A label applicator picks up labels with a suction pad. The pad's body has a shallow vacuum chamber in its underside, closed by a flat face plate, and this seal lies between the two.

Datum: the pad's centre.

- Body and face plate: both 104 x 50 mm, milled flat.
- Chamber: 80 x 36 mm with 6 mm corner radii; air must pass freely from it to the face plate's holes.
- Four M3 screws at x ±47.5, y ±20 draw the plates together.
- Suction up to 0.6 bar; the pad is pressed on cartons with up to 157 N.
- Traces of compressor oil, paper dust, 5 to 40 °C.
- The face plate comes off for cleaning, so the seal must be reusable.
- 60 a year.

Milled faces need only a thin, soft layer between them. I take 1 mm nitrile sheet, which withstands traces of oil and can be clamped again after cleaning. Tightened to 0.85 mm it is squeezed by 15 %.

The outline follows the plates and the opening follows the chamber. That leaves a sealing band 12 mm wide at the ends and 7 mm along the sides, and no rubber hangs over the suction holes. The 3.4 mm screw holes lie in the wider end bands, about 8 mm from the chamber and at least 2.8 mm from the edge, so they neither leak inward nor tear out.

The shape is flat, so it is cut straight from sheet; a moulded seal would need a tool for 60 pieces.

CAD program (build123d, mm):

```python
"""Pad gasket."""

import math
from build123d import *

BASE = (Align.CENTER, Align.CENTER, Align.MIN)


def grid(centre, dx, dy):
    """The four corners of a hole pattern."""
    return [(centre[0] + i * dx / 2, centre[1] + j * dy / 2) for i in (-1, 1) for j in (-1, 1)]


CLEAR = {3: 3.4, 4: 4.5, 5: 5.5, 6: 6.6, 8: 9, 10: 11}
PAD_W = 104
PAD_D = 50
CHAMBER, CHAMBER_R = (80, 36, 5), 6
PAD_SCREWS = (95, 40)
GASKET_T = 1


def holes(points, d):
    with Locations(*points):
        Hole(d / 2)


def outline(corners):
    """A flat shape from its corners (x, y) or (x, y, radius)."""
    with BuildSketch() as shape:
        Polygon(*[c[:2] for c in corners], align=None)
        for radius in {c[2] for c in corners if len(c) > 2}:
            fillet([v for v in shape.vertices() if any(c[2:] == (radius,) and math.dist(c[:2], (v.X, v.Y)) < 1e-6 for c in corners)], radius)
    return Sketch([Face(shape.face().outer_wire()) if shape.face().normal_at().Z > 0 else -shape.face()])


def rectangle(x0, x1, y0, y1, *radius):
    return [(x0, y0, *radius), (x1, y0, *radius), (x1, y1, *radius), (x0, y1, *radius)]


def centred(w, h, *radius):
    return rectangle(-w / 2, w / 2, -h / 2, h / 2, *radius)


PAD_CORNERS = grid((0, 0), *PAD_SCREWS)

with BuildPart() as gasket:
    Box(PAD_W, PAD_D, GASKET_T, align=BASE)
    extrude(outline(centred(*CHAMBER[:2], CHAMBER_R)), amount=GASKET_T, mode=Mode.SUBTRACT)
    holes(PAD_CORNERS, CLEAR[3])

result = gasket.part
```
